A gas valve is sealed by a thin domed steel disc. This second disc lies on top of it, shares its load and helps it spring open.
- Disc below: 20 across, 0.1 thick, with a dome 18 across and 0.75 high, blended into the flat rim at radius 3. The two must nest.
- Rim: pinched between diameters 18 and 18.8 with 17 kN, in a 20.3 bore.
- Button above: 11 across, with a spherical face of radius 45 that pushes the middle down 0.6 and reverses the dome. It must return by itself each time.
- Gas up to 17 bar acts through the lower disc.
- If the lower disc cracks, gas must pass this one and reach a leak-test hole.
- The discs rub on each other at every stroke.
- 8,000 a year, -23 to 65 °C.

Springing back from a reversed dome calls for a high yield, so the disc is blanked from spring-hard 301 strip, tempered to 1,400 MPa, and domed in a small press tool.

It repeats the lower disc's shape so that the two nest: 20 across, 0.1 thick, dome 0.75 high. Pressed from its free radius of 51 onto the button's 45, it bends to 193,000 × 0.05 × (1/45 + 1/51.4) / 0.7 = 575 MPa. Twice the thickness would double that.

A 1 mm vent at radius 8 lets gas from a crack through. There it lies outside the button, whose edge is at 5.5, and just inside the rim's blend, which starts at 8.5. It is pierced after doming, so forming cannot stretch it. A thin coat of silver keeps the two steels from fretting.

The part in CadQuery (millimetres):

```python
"""Support diaphragm."""

from math import asin, cos, sin

import cadquery as cq

DISC_D, DISC_T, DOME_D, DOME_H, DOME_BLEND = 20, 0.1, 18, 0.75, 3
DISC_VENT_D, DISC_VENT_X = 1, 8  # where the diaphragm bends least


def dome(lift, rise=DOME_H):
    """Points along the crown, blend and flat rim of a diaphragm, on the layer that lies lift over its underside."""
    span = DOME_D / 2
    both = (span**2 + rise**2) / (2 * rise)  # crown radius plus blend radius
    slope = asin(span / both)
    crown = both - DOME_BLEND + lift
    blend = DOME_BLEND - lift
    crown_z = DOME_BLEND + rise - both
    return [
        (0, rise + lift),
        (crown * sin(slope / 2), crown_z + crown * cos(slope / 2)),
        (crown * sin(slope), crown_z + crown * cos(slope)),
        (span - blend * sin(slope / 2), DOME_BLEND - blend * cos(slope / 2)),
        (span, lift),
        (DISC_D / 2, lift),
    ]


def make_diaphragm():
    top, crown, joint, blend, rim, edge = dome(0)
    top_2, crown_2, joint_2, blend_2, rim_2, edge_2 = dome(DISC_T)
    return (
        cq.Workplane("XZ")
        .moveTo(*top)
        .threePointArc(crown, joint)
        .threePointArc(blend, rim)
        .lineTo(*edge)
        .lineTo(*edge_2)
        .lineTo(*rim_2)
        .threePointArc(blend_2, joint_2)
        .threePointArc(crown_2, top_2)
        .close()
        .revolve(360, (0, 0), (0, 1))
    )


result = (
    make_diaphragm()
    .copyWorkplane(cq.Workplane("XY"))
    .pushPoints([(DISC_VENT_X, 0)])
    .circle(DISC_VENT_D / 2)
    .cutThruAll()
)
```
